- Loose half of the clamp that holds a welding torch on a robot.
- Datum: the torch's axis and the middle of the clamp's height.
- Torch: 42 mm round, 1 kg, its wire end 276 mm below. A collar sits on the clamp 20 mm above the datum; the body stays round to 55 mm below.
- The fixed half ends 1 mm short of the axis. It has four M5 threads, 27 mm to each side and 11 mm up and down, for screws 20 mm long.
- The screws must pull the halves onto the torch, not onto each other.
- The clamp must insulate: the torch carries 350 A, and no metal may bridge it to the arm.
- Heat, spatter, and tugs from the torch cable.
- Taken off at every torch change.
- Number needed: 400 a year.

The cap must insulate, bear heat and keep its grip. Phenolic laminate does that, where a thermoplastic would creep under the screws. It is sold as plate, so the cap is milled.

The block is 66 mm wide, 40 mm high and 28 mm deep. Its flat face also stops 1 mm short of the axis. A 2 mm gap thus stays between the halves, and the screws clamp the torch alone. Behind the torch 8 mm of laminate remains.

The screw heads are sunk 20 mm deep and bear on 8 mm of material. That suits short screws and leaves the heads about 15 mm below the surface, out of the way of a touching cable. The counterbores are 9 mm, only just over the head, because 1.5 mm of wall is left outside them. That edge is the cap's weak spot. The two outer corners are rounded to 6 mm, and there the counterbores break out over their last 2 mm.

CAD program (build123d, mm):

```python
"""Clamp cap."""

import math
from collections import namedtuple
from build123d import *

Bolts = namedtuple("Bolts", "points m length grip")  # places on the joint face, thread, screw length, height of the head's seat over the fixed half's face


def grid_of(xs, ys):
    return [(x, y) for x in xs for y in ys]


def facing(way, x=0, y=0, z=0):
    """A plane through x, y, z that looks along a named axis."""
    normal = Vector(*(float(way[1] == axis) for axis in "XYZ")) * (1 if way[0] == "+" else -1)
    return Plane((x, y, z), (0, 1, 0) if way[1] == "X" else (1, 0, 0), normal)


CLEARANCE = {3: 3.4, 4: 4.5, 5: 5.5, 6: 6.6, 8: 9, 10: 11, 12: 13.5, 16: 18}
COUNTERBORE = {3: 6.5, 4: 8, 5: 10, 6: 11, 8: 15, 10: 18, 12: 20, 16: 34}
HOLDER_WIDTH = 32
LAP = (-90, -50)
CLAMP_WIDTH, CLAMP_HIGH, CLAMP_DEEP, CLAMP_GAP, CLAMP_SINK = 66, 40, 28, 1, 9
CLAMP_BOLTS = Bolts(grid_of((-27, 27), (-11, 11)), 5, 20, 10)
TORCH = 42
UP = (Align.CENTER, Align.CENTER, Align.MIN)
CUT = Mode.SUBTRACT
CENTRE = [(0, 0)]


def stub(plane, d, height, points=CENTRE, taper=0, mode=Mode.ADD):
    """Round bosses that stand on the plane."""
    with Locations(*(plane.location * Pos(*p) for p in points)):
        if taper:
            Cone(d / 2, d / 2 - height * math.tan(math.radians(taper)), height, align=UP, mode=mode)
        else:
            Cylinder(d / 2, height, align=UP, mode=mode)


def cleared(plane, bolts, sink=0, d=0):
    """The clearance holes above a joint face, counterbored by sink."""
    stub(plane, CLEARANCE[bolts.m], bolts.grip, bolts.points, mode=CUT)
    if sink:
        stub(plane.offset(bolts.grip), d or COUNTERBORE[bolts.m], sink, bolts.points, mode=CUT)


def raised(plane, outline, height, taper=0, mode=Mode.ADD):
    """An outline laid on the plane and drawn up along it, or down if the height is negative."""
    face = plane * outline
    face = face if face.normal_at().dot(plane.z_dir) * height > 0 else -face
    extrude(face, abs(height), taper=taper, mode=mode)


def saddle_outline(tongue):
    """Half of the clamp seen along the torch, on the -x side, with or without the tongue that only the fixed half has."""
    with BuildSketch() as outline:
        with Locations((-CLAMP_GAP, 0)):
            Rectangle(CLAMP_DEEP, CLAMP_WIDTH, align=(Align.MAX, Align.CENTER))
        if tongue:
            with Locations((LAP[0], 0)):
                Rectangle(-LAP[0] - CLAMP_DEEP, HOLDER_WIDTH / 2, align=(Align.MIN, Align.MAX))
        fillet(outline.vertices().filter_by_position(Axis.X, -CLAMP_DEEP - 2, -CLAMP_DEEP), 6)
        Circle(TORCH / 2, mode=CUT)
    return outline.face()


with BuildPart() as cap:
    raised(Plane.XY.offset(-CLAMP_HIGH / 2), saddle_outline(False), CLAMP_HIGH)
    cleared(facing("-X", CLAMP_GAP), CLAMP_BOLTS, CLAMP_DEEP, CLAMP_SINK)

result = cap.part
```
